A vertical ball screw lifts a laser cutting head. Its nut needs a housing that passes the thrust to the head's slide. One per machine, 200 a year.

Datum: screw axis, and the upper face of the nut's flange (z 0, up positive), in mm.

- Nut: body 24 in diameter, reaching up to z 28; flange below, M4 screws on a 32 circle at 45°. Screw diameter 12.
- Slide: flat back 23 in front of the axis, with holes for M5 at x ±17, z 7 and 23. A grease channel opens there at x 0, z 15, and the nut takes its grease at the same height.
- Thrust: 1026 N at peak, up or down.
- At the top of the travel a rubber ring round the screw, bore 18 and outside 24.5, lands on the housing.
- A limit sensor, range 2 on all metals, has its face 20 behind the axis and must see the housing. The plate behind it is 22 from the axis.
- Guide blocks leave 62 of width.

The nut must sit square to the slide, so the housing is a block of 6061-T6, 46 x 42 x 30 mm, milled from bar and left bare. The nut's bore and its flange face are cut in one set-up.

The 24 mm bore stops 1.5 mm below the top, where only a 14 mm hole goes on for the screw. This lip is for the rubber ring: at 24.5 mm outside it would otherwise find only 0.25 mm of rim round the bore.

The bore is 28.5 mm deep and the nut's body 28 mm long, which leaves a gap of 0.5 mm between nut and lip. In a bore of 28 mm there would be none, and a nut slightly over length would meet the lip before its flange is seated. The 1.5 mm of lip that remain are enough: 1026 N from the ring, 1.5 mm inside the bore's wall, bend it with 6 x 1026 x 1.5 / (π x 24 x 1.5²) = 54 MPa, and 6061-T6 yields at about 275 MPa.

The back lies 19 mm behind the axis. That leaves the sensor a gap of 1 mm, half its range, and 3 mm to the plate. The width of 46 mm gives 8 mm to the guide blocks on each side.

The thrust acts 23 mm from the slide and tries to tip the block. If only the two M5 screws farther from the tipping edge resist, each takes 1026 x 23 / 23 / 2 = 513 N, which threads 11 mm deep in aluminium hold easily.

A 3 mm hole leads grease from the slide to the nut.

The model, in FreeCAD:

```python
"""Z nut housing, drawn upside down: z 0 is its top face and z 30 the nut's flange, so the brief's z is 30 less this one. The slide lies toward +y."""

import math
import FreeCAD as App
import Part
from FreeCAD import Vector

PY = Vector(0, 1, 0)
NY = Vector(0, -1, 0)
NZ = Vector(0, 0, -1)
PITCH = {4: 0.7, 5: 0.8}


def pair(half, centre=0):
    return (centre - half, centre + half)


def ring(d, angles, z=0):
    return [Vector(d / 2 * math.cos(math.radians(a)), d / 2 * math.sin(math.radians(a)), z) for a in angles]


CORNERS = (45, 135, 225, 315)
Z_SCREW_Y = 22
Z_HOUSING_L = 30
Z_HOUSING_BACK = 19
Z_NUT_D = 24
Z_NUT_LIP = 1.5  # under the rubber ring; the nut ends 0.5 short of it
Z_NUT_HOLES = ring(32, CORNERS, Z_HOUSING_L)
Z_HOUSING_HOLES = [Vector(x, 23, z) for x in pair(17) for z in (7, 23)]
SLIDE_Y = (28, 45, 57)


def rods(places, way, d, length):
    return [Part.makeCylinder(d / 2, length, p, way) for p in places]


def tapped(places, way, thread, depth):
    """Blind threads, drilled three pitches deeper."""
    pitch = PITCH[thread]
    return rods(places, way, thread, depth) + rods(places, way, round(thread - pitch, 1), depth + 3 * pitch)


def lead_in(d, z, way, size=1):
    """A chamfer on the mouth of a bore about z that goes this way."""
    return Part.makeCone(d / 2 + size, d / 2, size, Vector(0, 0, z), way)


front = SLIDE_Y[1] - Z_SCREW_Y
housing = Part.makeBox(46, Z_HOUSING_BACK + front, Z_HOUSING_L, Vector(-23, -Z_HOUSING_BACK, 0))

cuts = [
    Part.makeCylinder(Z_NUT_D / 2, Z_HOUSING_L - Z_NUT_LIP, Vector(0, 0, Z_NUT_LIP)),
    lead_in(Z_NUT_D, Z_HOUSING_L, NZ, 0.5),
    Part.makeCylinder(14 / 2, Z_NUT_LIP),
]
cuts += tapped(Z_NUT_HOLES, NZ, 4, 11)
cuts += tapped(Z_HOUSING_HOLES, NY, 5, 11)
cuts += rods([Vector(0, 0, Z_HOUSING_L / 2)], PY, 3, front)  # grease for the nut

for tool in cuts:
    housing = housing.cut(tool)

result = housing.removeSplitter()
Part.show(result)
```
